A linear drive module lies on foot plates and is held down along both sides. Before tightening, it must be free to shift 1 mm sideways, so that it can be drawn parallel to its twin.

Sizes are from the module's centre line and the foot's top:
- The module's side is at 55 mm. A groove in it runs from 28 to 34 mm high and is 4 mm deep.
- The foot is 100 mm long and reaches out to 78 mm or further. It has two M6 threads at 66 mm, 60 mm apart.
- A cable tray begins at 81 mm. A carriage passes 58 mm above the foot.
- Eight of these hold one module against 1,020 N of thrust along its length.

The cells need 192 a year.

This is a toe clamp, milled from 6061-T6. It stands on a heel 4 mm wide and 2 mm high at its outer edge. The rest of its underside is clear of the foot, so the screws pull the nose down into the groove instead of pressing the whole block flat.

The nose is 5.5 mm thick and enters the groove by 3 mm. That leaves 1 mm at its tip and 1 mm beside the module for the sideways shift.

The screws sit between nose and heel, and about 44% of their pull reaches the nose. Each clamp must hold 1,020 / 8 = 128 N. With friction of 0.15 above and below the module, that takes 430 N at the nose, or about 1 kN from two M6 screws together, which is a light load for them.

The block is 33.5 mm high. Its screw heads are sunk 6.5 mm, well below the carriage.

The model, in FreeCAD:

```python
"""Module clamp. A toe clamp: it stands on its heel only, so that the screws pull its nose down into the module's side groove."""

import FreeCAD as App
import Part
from FreeCAD import Vector

BOTH = (-1, 1)


def grid(first, second):
    return [(a, b) for a in first for b in second]


def mirrored(*values):
    return sorted({side * v for v in values for side in BOTH})


CLEARANCE = {3: 3.4, 4: 4.5, 5: 5.5, 6: 6.6, 8: 9.0}
COUNTERBORE = {3: 6.5, 4: 8.0, 5: 9.5, 6: 11.0}
FOOT_L = 100
FOOT_HALF = 78
MODULE_W = 110
GROOVE_Z, CLAMP_H, CLAMP_GRIP, CLAMP_SCREWS = 28, 33.5, 27, grid([66], mirrored(30))
CLAMP_NOSE, CLAMP_HEEL, CLAMP_HEEL_H, CLAMP_GAP = 3, 4, 2, 1


def block(xs, ys, zs):
    return Part.makeBox(abs(xs[1] - xs[0]), abs(ys[1] - ys[0]), abs(zs[1] - zs[0]), Vector(min(xs), min(ys), min(zs)))


def notch(shape, xs, ys, zs):
    return shape.cut(block(xs, ys, zs))


def drill(shape, d, points, way, depth):
    for p in points:
        shape = shape.cut(Part.makeCylinder(d / 2, depth, p, way))
    return shape


def counterbore(shape, size, points, way, thickness, grip):
    """A screw's hole through thickness, which leaves grip under the head."""
    shape = drill(shape, CLEARANCE[size], points, way, thickness)
    return drill(shape, COUNTERBORE[size], points, way, thickness - grip)


def at_z(z, points):
    return [Vector(x, y, z) for x, y in points]


clamp = block((MODULE_W / 2 - CLAMP_NOSE, FOOT_HALF), mirrored(FOOT_L / 2), (0, CLAMP_H))
clamp = notch(clamp, (0, MODULE_W / 2 + CLAMP_GAP), mirrored(FOOT_L / 2), (0, GROOVE_Z))
clamp = notch(clamp, (0, FOOT_HALF - CLAMP_HEEL), mirrored(FOOT_L / 2), (0, CLAMP_HEEL_H))
clamp = counterbore(clamp, 6, at_z(CLAMP_H, CLAMP_SCREWS), Vector(0, 0, -1), CLAMP_H, CLAMP_GRIP)

result = clamp.removeSplitter()
Part.show(result)
```
